- Joins a satellite's central load tube to the flat panels that it meets.
- Tube: 500 mm outside, 1.5 mm wall, rolled and welded, so not truly round. Its axis is the datum.
- One ring stands on the deck panel round the tube's foot. The deck has six M6 inserts on a 532 mm circle, the first at 30°.
- Two more sit under floors higher up. Each floor has a 502 mm hole round the tube and is bonded to the ring's upper face.
- Shear webs begin 285 mm from the axis.
- Load: a 37 kg tank hangs in the tube; at 5 g that is 1.8 kN along the axis.
- Vacuum; no service after launch.
- Three a year, all alike.

The ring has to turn a thin tube's edge into a flat joint. It is laser-cut from 10 mm 6061-T6 plate and the six 6.6 mm holes are drilled.

The bore is 500.4 mm, which leaves a 0.2 mm bond line a side for a rolled tube. Ten millimetres of height gives π x 500 x 10 = 15,700 mm² of bond, so 1.8 kN is only 0.12 MPa.

The outside is 560 mm. That stays 5 mm clear of the webs and leaves a 29 mm wide land under each floor, outside its 502 mm hole. It also leaves more than 10 mm of metal on both sides of the screw holes.

The two upper rings are bonded only. They keep the holes, so that one drawing serves all three places.

The part in OpenSCAD (millimetres):

```openscad
// Tube ring.

$fn = 360;

CLEAR_M6 = 6.6;
WIDE_BOND = 0.4;  // bond line or weld gap on the diameter, where a side is raw tube, rolled, folded or laser-cut
TUBE_D = 500;
RING_W = 30;
RING_T = 10;
eps = 0.01;

module circle_of(pcd, count, start = 0) {
    for (k = [0 : count - 1])
        rotate([0, 0, start + 360 * k / count])
            translate([pcd / 2, 0, 0])
                children();
}

module ring(outer, inner, z0, z1) {
    translate([0, 0, z0])
        linear_extrude(z1 - z0)
            difference() {
                circle(d = outer);
                circle(d = inner);
            }
}

outer = TUBE_D + 2 * RING_W;
inner = TUBE_D + WIDE_BOND;
t = RING_T;
d = CLEAR_M6;

difference() {
    ring(outer, inner, 0, t);
    circle_of(TUBE_D + RING_W + 2, 6, 30)
        translate([0, 0, -eps])
            cylinder(d = d, h = t + 2 * eps, $fn = 96);
}
```
